On the hip shaft of a walking robot, two ball bearings of 17 × 26 × 5 mm sit side by side. One stands in a fixed plate, the other in a belt wheel that turns against that plate. Something must keep them apart.

- Shaft: 17 mm, with the bearings' inner rings pressed on.
- Gap between the facing inner rings: 2 mm.
- The inner rings are about 19.9 mm across outside; nothing may rub on seals or outer rings.
- The part goes on by hand before the second bearing, which is then pushed home against it with up to 1 kN.
- Dry indoor use, no lubrication. Two a year.

A plain ring does this, turned from 303 stainless bar and parted off. Bore, outside and first face come from one chucking, so the ring sits square and does not tilt the bearing pushed against it.

The length is 2 mm, the gap itself. The bore is 17.05 mm, which slides over the shaft by hand. The outside is 19.5 mm, just inside the inner rings' edge, so the ring turns with the shaft and touches nothing else.

That leaves a wall of 1.2 mm and a face of 70 mm². The 1 kN of pressing makes 14 MPa, so the ring keeps its length.

The part in build123d (millimetres):

```python
"""Hip spacer. Lies between the inner rings of two 6803 bearings"""

from build123d import *

HIP_BEARING = (17, 26, 5)
HIP_PLATE_X = 80
WHEEL_X = 87
SPACER_L = WHEEL_X - HIP_PLATE_X - HIP_BEARING[2]


def half_section(profile):
    """The corners (radius, z) of a profile of (diameter, z) or (diameter, z, chamfer)."""
    points, corners = [Vector(c[0] / 2, c[1]) for c in profile], []
    for k, (corner, p) in enumerate(zip(profile, points)):
        near = (points[k - 1], points[(k + 1) % len(points)])
        corners += [p + (q - p).normalized() * corner[2] for q in near] if len(corner) > 2 else [p]
    return [(p.X, p.Y) for p in corners]


def turned(profile):
    revolve(Face(Wire.make_polygon([(r, 0, z) for r, z in half_section(profile)])), Axis.Z)


SPACER_PROFILE = [(HIP_BEARING[0] + 0.05, 0), (19.5, 0), (19.5, SPACER_L), (HIP_BEARING[0] + 0.05, SPACER_L)]

with BuildPart() as spacer:
    turned(SPACER_PROFILE)

result = spacer.part
```
